This fixed upright carries the turning camera head of an outdoor robot on two 6805 bearings (25 × 37 × 7 mm) whose lower faces are 45 and 76 mm above a foot plate. Above them a worm wheel with a 25 mm bore fills the height from 93 to 125 mm, held by a set screw at 103 mm. The foot offers four M4 screws and two 4 mm dowels on a 46 mm circle and has a 16 mm cable hole 39 mm from the axis that must stay open, a turning tube up to 15 mm wide runs up the middle, bumps push the head sideways with up to 300 N at 230 mm, and 20 are needed a year.

A turning tube with cables in it has to pass inside the bearings, so the spindle is itself a tube with an 18 mm bore, at least 1.5 mm clear all round. It is turned from stainless 303, which needs no coating on the bearing seats.

A 28.5 mm body rises to a shoulder at 45 mm. The shoulder carries the head's weight through the lower bearing's inner ring without touching the outer one. From there the shaft is 25 mm up to the wheel's top at 125 mm.

The 300 N load bends the 25 mm section at the shoulder with about 55 N m. With a section modulus of 1,120 mm³ that is 50 MPa.

The 56 mm flange, 8 mm thick, takes the threads and reamed dowel holes and ends 3 mm short of the cable hole. A flat 1 mm deep gives the set screw a seat that can't slip round.

The model, in CadQuery:

```python
"""Pan spindle."""

import cadquery as cq

SHEET = 2
DOWEL_D = 4
DECK_Z = 815
STAND = (DECK_Z + SHEET, 1147, 180, 85, (-232, 22), (-202, -8))
FOOT_T = 8
PAN_Z = (STAND[1] + FOOT_T, 1230)
HEAD_FLOOR_Z = 1238
HEAD_FLOOR_T = 10
SPINDLE_PCD = 46
PAN_BEARING_Z = (1200, HEAD_FLOOR_Z - 7)
SPINDLE_BORE = 18
WHEEL_W = 10
WORM_H = 27


def turned(profile):
    """Revolves (diameter, z) points about z."""
    points = [(d / 2, z) for d, z in profile]
    return cq.Workplane("XZ").polyline(points).close().revolve(360, (0, 0, 0), (0, 1, 0))


def flat(z, length, turn=0):
    """A flat 1 deep for a set screw on a shaft of 25."""
    return (
        cq.Workplane("XY")
        .box(2, 14, length)
        .translate((12.5, 0, z))
        .rotate((0, 0, 0), (0, 0, 1), turn)
    )


shoulder, top = PAN_BEARING_Z[0] - PAN_Z[0], HEAD_FLOOR_Z + HEAD_FLOOR_T + WORM_H + WHEEL_W / 2 - PAN_Z[0]
spindle = (
    turned([(SPINDLE_BORE, 0), (56, 0), (56, 8), (28.5, 8), (28.5, shoulder), (25, shoulder), (25, top - 1), (24, top), (SPINDLE_BORE, top)])
    .copyWorkplane(cq.Workplane("XY", origin=(0, 0, 8)))
    .polarArray(SPINDLE_PCD / 2, 45, 360, 4)
    .hole(4, 8)
    .polarArray(SPINDLE_PCD / 2, 90, 360, 2)
    .hole(DOWEL_D, 8)
    .cut(flat(top - 23, 10, 90))
)

result = spindle
```
